Inside a silane control valve, one ring carries the rims of the two flat springs that guide the plunger, and lines up the valve's flange with it. The ring stands on a shim; measured up from there, it is centred by a 16 mm bore in the body up to 1.3 mm and by another in the flange from 2.95 mm, whose roof lies at 11.3 mm and holds a wave washer, 0.9 mm high when fitted, that presses down with 20 N. The springs are 14.3 mm wide and 0.2 mm thick, with moving arms and their slots inside 12.8 mm; one lies under a plunger shoulder at 3.8 mm and the other on a shoulder at 9.8 mm, each rim must sit 0.1 mm lower than its hub, and together they push back with 3.2 N. Yearly need: 4,000.

Both springs must share one axis with the bores, so I put their seats and the outside diameter on a single piece, turned from 316L. At 15.95 mm it slides into the body and the flange with 0.05 mm of play, and 0.3 mm chamfers help it in.

The height is 11.3 − 0.9 = 10.4 mm, which leaves the washer its room. Its 20 N easily holds the ring down against the springs' 3.2 N.

Inside, a land 6 mm high runs from 3.7 to 9.7 mm. The lower spring bears against its underside and the upper one on its top, each 0.1 mm below its plunger shoulder, which gives the preload. The land's bore is 13.2 mm: 0.2 mm outside the slots round the moving arms, with 0.55 mm of rim left for laser spot welds. Recesses of 14.4 mm centre the springs. The upper recess is 0.7 mm deep, so the spring lies 0.5 mm below the washer.

CAD program (CadQuery, mm):

```python
"""Spacer ring. Carries the rims of both springs, and centres the flange on the plunger."""

import cadquery as cq

SLIP = 0.05  # play of a slip fit, off the shaft
BODY_H = 25
CHAMBER_D = 16
CHAMBER_DEEP = 1.5
CHAMBER_Z = BODY_H - CHAMBER_DEEP
PRELOAD = 0.1
ORIFICE_H = 2.8
SHIM_T = 0.2  # picked from 0.1 to 0.3 in steps of 0.02, by a dial gauge on the plunger before the flange goes on
SPRING_SEAT = 14.4
SPRING_SPAN = 6
RING_BORE = 13.2
NOSE_H = 1.2
ROOF_DEEP = 10
WAVE_H = 0.9
SEAT_Z, RING_Z, ROOF_Z = CHAMBER_Z + ORIFICE_H, CHAMBER_Z + SHIM_T, BODY_H + ROOF_DEEP
RING_H = ROOF_Z - WAVE_H - RING_Z
LEDGE_H = SEAT_Z + NOSE_H - PRELOAD - RING_Z

ring = (
    cq.Workplane("XY")
    .circle((CHAMBER_D - SLIP) / 2)
    .extrude(RING_H)
    .edges("%CIRCLE")
    .chamfer(0.3)
    .faces(">Z")
    .workplane()
    .cboreHole(RING_BORE, SPRING_SEAT, RING_H - LEDGE_H - SPRING_SPAN)
    .faces("<Z")
    .workplane()
    .hole(SPRING_SEAT, LEDGE_H)
)

result = ring
```
